At a robot's elbow, one rod's motion must be passed to another at a different angle. Design the part that does it. 50 a year.

Datum: the pivot's axis, with x and y square to it.
- Pivot: a bearing hub with a 32 mm barrel and a flange behind, 52 mm across, with four M5 threads in a 30 mm square along x and y.
- Short rod's pin at (71.1, 87.8), behind the part. Long rod's pin at (-82.9, 55.9), in front.
- Pins are 15 mm across, sit 3 mm deep, and are each held by an M6 screw from the other side.
- The rods' middle planes are 30 mm apart. Between their eyes there is 10 mm of room.
- The short rod sweeps close behind the long rod's pin, so nothing may stand out there.
- Each rod carries up to 1,000 N. Hot jets, caustic foam.

Flat, with two rods on opposite sides: a laser-cut 316 plate does the job, and only the hub's bore, the pins' seats and the one countersink are machined.

It is 8 mm thick, which leaves 1 mm to each rod's eye. Each rod pulls 15 mm off the plate's middle and so bends its arm with 15 Nm. Just inboard of the pin's seat, where the arm is at least 22 mm wide, that is at most 64 MPa.

Round the pivot the plate is 52 mm across, like the hub's flange. The short rod turns it with up to 113 Nm. The section left by the 32 mm bore and the 5.5 mm screw holes takes 92 MPa from this turning, against a yield of some 205 MPa. The hub's flange backs it against the rods' offset.

The edge between the arms is a hollow of 80 mm radius. It dips to 42 mm above the pivot, so the arms stay joined by a web. The long rod's pin is held by a countersunk screw, flush at the back, so that the short rod can pass.

CAD program (build123d, mm):

```python
"""Bell crank."""

import math
from build123d import *

CRANK_SHORT, CRANK_SHORT_ANGLE = 113, 51
CRANK_LONG, CRANK_LONG_ANGLE = 100, 146
SHAFT_D = 15
SCREW_CLEAR = 5.5
CAP_SCREW_CLEAR = 6.6
CAP_SCREW_SINK = 13.44
PIN_SPIGOT = 3
CRANK_T, CRANK_BOSS, CRANK_TIP, CRANK_HOLLOW = 8, 26, 11, (-17, 122, 80)
CRANK_HUB_D = 32
CRANK_SCREWS = 30


def polar(radius, angle, about=(0, 0)):
    return (about[0] + radius * math.cos(math.radians(angle)), about[1] + radius * math.sin(math.radians(angle)))


def bearing_of(a, b):
    """Direction from a to b, in degrees."""
    return math.degrees(math.atan2(b[1] - a[1], b[0] - a[0]))


SHORT_TIP, LONG_TIP = polar(CRANK_SHORT, CRANK_SHORT_ANGLE), polar(CRANK_LONG, CRANK_LONG_ANGLE)
CRANK_HOLES = [(x * CRANK_SCREWS / 2, y * CRANK_SCREWS / 2) for x, y in ((1, 1), (-1, 1), (-1, -1), (1, -1))]
UP = (Align.CENTER, Align.CENTER, Align.MIN)


def outline(circles):
    """The face inside a belt laid counter-clockwise round circles (x, y, radius); a negative radius is a hollow, none a sharp corner."""
    pairs = list(zip(circles, circles[1:] + circles[:1]))
    normals = [bearing_of(a, b) - math.degrees(math.acos(max(-1, min(1, round((a[2] - b[2]) / math.dist(a[:2], b[:2]), 10))))) for a, b in pairs]
    edges = []
    for (a, b), before, after in zip(pairs, normals[-1:] + normals, normals):
        if a[2]:
            sweep = (after - before) % 360 if a[2] > 0 else -((before - after) % 360)
            edges.append(Edge.make_three_point_arc(*(polar(a[2], before + sweep * k / 2, a) for k in range(3))))
        if math.dist(polar(a[2], after, a), polar(b[2], after, b)) > 1e-4:
            edges.append(Edge.make_line(polar(a[2], after, a), polar(b[2], after, b)))
    return Face(Wire(edges))


def holes(places, d, z0, z1):
    """Bores along z in the part being built."""
    with Locations(*[(*place, min(z0, z1)) for place in places]):
        Cylinder(d / 2, abs(z1 - z0), align=UP, mode=Mode.SUBTRACT)


with BuildPart() as part:
    extrude(outline([(0, 0, CRANK_BOSS), (*SHORT_TIP, CRANK_TIP), (*CRANK_HOLLOW[:2], -CRANK_HOLLOW[2]), (*LONG_TIP, CRANK_TIP)]), amount=CRANK_T)
    holes([(0, 0)], CRANK_HUB_D, 0, CRANK_T)
    holes(CRANK_HOLES, SCREW_CLEAR, 0, CRANK_T)
    holes([SHORT_TIP], CAP_SCREW_CLEAR, 0, CRANK_T)
    holes([SHORT_TIP], SHAFT_D, 0, PIN_SPIGOT)
    holes([LONG_TIP], SHAFT_D, CRANK_T - PIN_SPIGOT, CRANK_T)
    with Locations(Plane(LONG_TIP, z_dir=(0, 0, -1))):
        CounterSinkHole(CAP_SCREW_CLEAR / 2, CAP_SCREW_SINK / 2, counter_sink_angle=90)  # flush, for the short rod passes behind

result = part.part
```
